- Closes the lower end of a linear stage, holds the lead screw's thrust bearings and stops the table.
- Positions are x from the centreline and height from the stage's mounting face; depth is from the plate's outer face.
- Base: 100 mm wide end face at depth 12.7, with M4 threads 10 mm deep at (±43, 7) and (±20.5, 13), and 3 mm dowels standing out 4 mm at (±33, 7).
- Bearings: a face-to-face pair, each 5 x 13 x 4 mm, at (0, 18), between depths 2 and 10. A ring with an M14 x 0.5 thread, 3.5 mm thick, clamps the outer rings from inside.
- A screw head 6.9 mm across turns with the inner rings, within the outer 2 mm.
- Table's buffer: polyurethane rubber, 6.5 mm across its tip, strikes the inner face at (-20, 28) with up to 380 N. The screw brings the same thrust, either way.
- A bar sweeps past at height 35. The mounting surface, at 0, must not be touched.
- Indoors; 200 a year.

One bore must hold both bearings square to the plate's inner face, so the seat, its shoulder and the ring's thread are all cut from that face. The material is 6061-T6, milled and anodised.

The 13 mm seat stops at a 2 mm lip with a 10.5 mm opening. The lip carries the outer rings and leaves the turning screw head free. Clamped with about 700 N and hit with 380 N, it sees 1,080 / (π × 13 × 2) = 13 MPa in shear. The M14 x 0.5 thread is 3.2 mm deep.

The plate reaches from height 0.3 to 32, so it stays off the mounting surface and 3 mm under the passing bar. Four M4 heads are sunk 5.5 mm into the outer face. One dowel gets a round hole and the other a 4 mm slot, so the plate slips on despite small differences in spacing. The plate has no spare holes near its top edge. Nothing would use them, and they would crowd the buffer: its tip would overlap a 6.6 mm hole at (-26, 26.5) by 0.4 mm, and under load the rubber would spread over a 3.4 mm hole at (-15, 26.5) too.

The model, in CadQuery:

```python
"""Far plate. x runs across from the centreline, y is minus the height, z is the depth from the outer face."""

import cadquery as cq

CLEAR = {2.5: 2.9, 3: 3.4, 4: 4.5, 6: 6.6}
CBORE_D, CBORE_DEPTH = 7.5, 5.5  # for an M4 cap screw
EDGE = 0.5  # chamfer on the outline's edges; its corners are rounded to twice this
WIDTH = 100
PLATE_T, PLATE_H = 12.7, 32
PLATE_LOW_H = 0.3  # the plates stay clear of the face that the base is bolted to
AXIS_H = 18  # lead screw and its bearings
PLATE_SCREWS = [(-43, 7), (-20.5, 13), (20.5, 13), (43, 7)]  # x, height
DOWELS = [(-33, 7), (33, 7)]  # x, height
DOWEL_D = 3
DOWEL_HOLE = 6
DOWEL_DRILL, DOWEL_SLIP, DOWEL_SLOT_L = 2.8, 0.02, 4  # each plate slips on by one hole and one slot
BEARING_D = 13
BEARING_Z = 2
ABUTMENT_D = 10.5
RETAINER_D = 14
RETAINER_PITCH, RETAINER_THREAD, RETAINER_CORE_DEPTH = 0.5, 3.2, 4
RETAINER_CORE_D = RETAINER_D - RETAINER_PITCH

hole, slot = [(x, -h) for x, h in DOWELS]

plate = (
    cq.Workplane("XY", origin=(0, -PLATE_H, 0))
    .box(WIDTH, PLATE_H - PLATE_LOW_H, PLATE_T, centered=(True, False, False))
    .edges("|Z")
    .fillet(2 * EDGE)
    .faces("|Z")
    .edges()
    .chamfer(EDGE)
    # seen from the outer face, y is the height
    .faces("<Z")
    .workplane(origin=(0, 0, 0))
    .pushPoints(PLATE_SCREWS)
    .cboreHole(CLEAR[4], CBORE_D, CBORE_DEPTH)
    .faces(">Z")
    .workplane(origin=(0, 0, 0))
    .pushPoints([hole, slot])
    .hole(DOWEL_D + DOWEL_SLIP, DOWEL_HOLE)
    .pushPoints([hole, slot])
    .hole(DOWEL_DRILL, DOWEL_HOLE + 1)
    .pushPoints([slot])
    .slot2D(DOWEL_SLOT_L, DOWEL_D + DOWEL_SLIP)
    .cutBlind(-DOWEL_HOLE)
)

axis = (0, -AXIS_H, 0)
for d, depth in [
    (BEARING_D, PLATE_T - BEARING_Z),  # H7, for two 719/5 bearings
    (RETAINER_CORE_D, RETAINER_CORE_DEPTH),
    (RETAINER_D, RETAINER_THREAD),
]:
    plate = plate.faces(">Z").workplane(origin=axis).hole(d, depth)

result = (
    plate.faces(">Z")
    .workplane(offset=-RETAINER_CORE_DEPTH, origin=axis)
    .cskHole(ABUTMENT_D, RETAINER_CORE_D, 90)
)
```
